Two of these arms, one on each side, lengthen the short lever of a balance's weighing cell, to carry a coil at one end and at times a reference weight at the other. In mm from the fulcrum, x toward the weight and z up, the lever takes M4 bolts at (-15, 4.5) and (-27, 4.5) and 3 mm dowels at (-6, 4.5) and (-36, 4.5); the coil's carrier has M3 screws at (-105, -5.5) and (-115, -5.5), and a 4 mm stop pin at (-78, -5.5) must leave 0.5 mm each way. The 0.34 kg weight is a 25 mm roller with a waist 16 mm across and 8 mm wide at each arm; it sinks 2 mm from above until its axis rests at (54, 0) on hardened 3 mm pins. Each arm feels 1.2 N from the coil, passes close to a strong magnet and must not make the reading depend on tilt. Yearly need: 4,000.

Flat, stiff and non-magnetic is what this arm has to be, so I laser cut it from 3 mm aluminium 5052-H32. The bar is 11 mm high. The coil's 1.2 N acts 59 mm beyond the raised middle and causes only 1.2 MPa there.

The outline rises round the bolts and dowels. Beyond the fulcrum it forms a cradle, open at the top, with 10 mm radius round the weight's waist of 8 mm radius. The weight therefore touches only its two pins. They sit 14 mm from its axis, 45° to either side of straight down, and so centre it. The end past the cradle is 28 mm long and 23 mm high. It offsets part of the coil's weight. Its upper 10 mm lie above the fulcrum and make up for some of the mass below it, as the reading must not depend on tilt.

Laser edges are not accurate enough for seats. The 5 mm stop hole, the M3 threads and the 2.97 mm press holes for dowels and pins are made in one jig.

CAD program (OpenSCAD, mm):

```openscad
// Lever arm, drawn flat: the height z runs along y, and the fulcrum lies at (-20, 65), not at the origin.

$fn = 96;

FULCRUM_X = -20;
FULCRUM_Z = 65;
LONG_ARM = 110;
ARM_T = 3;
ARM_Z = 59.5;
ARM_H = 11;
ARM_SCREWS = [-35, -47];
ARM_DOWELS = [-26, -56];
ARM_SCREW_Z = 69.5;
CRADLE_Z = 47;
COUNTERPOISE_X = 72;
SEAT_ANGLE = 45;
SEAT_PIN_D = 3;
STOP_X = -98;
STOP_HOLE = 5;
CARRIER_EAR = 18;
CARRIER_SCREW = 5;
WEIGHT_X = 34;
WEIGHT_D = 25;
WEIGHT_WAIST = 16;
SIDES = [-1, 1];
eps = 0.01;

function ring_of(d, angles) = [for (a = angles) [d / 2 * cos(a), d / 2 * sin(a)]];

COIL_X = FULCRUM_X - LONG_ARM;

module drill(points, d, depth) {
    for (p = points)
        translate([p[0], p[1], -eps])
            cylinder(d = d, h = depth + 2 * eps);
}

// Rounds the outer corners, then the inner ones.
module fillet(r) {
    offset(r = -r) offset(delta = r)
        offset(r = r) offset(delta = -r)
            children();
}

// A bar with a hump for screws and dowels, a cradle round the weight's waist, and a counterpoise to the coil.
module arm_outline() {
    low = ARM_Z - ARM_H / 2;
    high = ARM_Z + ARM_H / 2;
    top = ARM_SCREW_Z + 5.5;
    back = COIL_X - CARRIER_EAR / 2 - 1;
    hump = [ARM_DOWELS[1] - 5, ARM_DOWELS[0] + 5];
    notch = WEIGHT_WAIST / 2 + 2;

    difference() {
        fillet(1.5)
            difference() {
                polygon([
                    [back, low],
                    [WEIGHT_X - 24, low],
                    [WEIGHT_X - 14, CRADLE_Z],
                    [WEIGHT_X + 14, CRADLE_Z],
                    [WEIGHT_X + 18, low - 2],
                    [COUNTERPOISE_X, low - 2],
                    [COUNTERPOISE_X, top],
                    [WEIGHT_X + notch, top],
                    [WEIGHT_X + notch, FULCRUM_Z],
                    [WEIGHT_X - notch, FULCRUM_Z],
                    [WEIGHT_X - notch, high + 3],
                    [hump[1] + 7, high + 3],
                    [hump[1], top],
                    [hump[0], top],
                    [hump[0] - 10, high],
                    [back, high]
                ]);
                translate([WEIGHT_X, FULCRUM_Z])
                    circle(notch);
            }
        for (x = ARM_SCREWS)
            translate([x, ARM_SCREW_Z])
                circle(2.25);
    }
}

EAR_SCREWS = [for (s = SIDES) COIL_X + s * CARRIER_SCREW];
SEAT_PINS = [for (p = ring_of(WEIGHT_D + SEAT_PIN_D, [for (s = SIDES) s * SEAT_ANGLE - 90]))
    [WEIGHT_X + p[0], FULCRUM_Z + p[1]]];

module arm() {
    difference() {
        linear_extrude(ARM_T) arm_outline();
        drill([[STOP_X, ARM_Z]], STOP_HOLE, ARM_T);
        drill([for (x = EAR_SCREWS) [x, ARM_Z]], 3, ARM_T);
        drill([for (x = ARM_DOWELS) [x, ARM_SCREW_Z]], 2.97, ARM_T);
        drill(SEAT_PINS, SEAT_PIN_D - 0.03, ARM_T);
    }
}

arm();
```
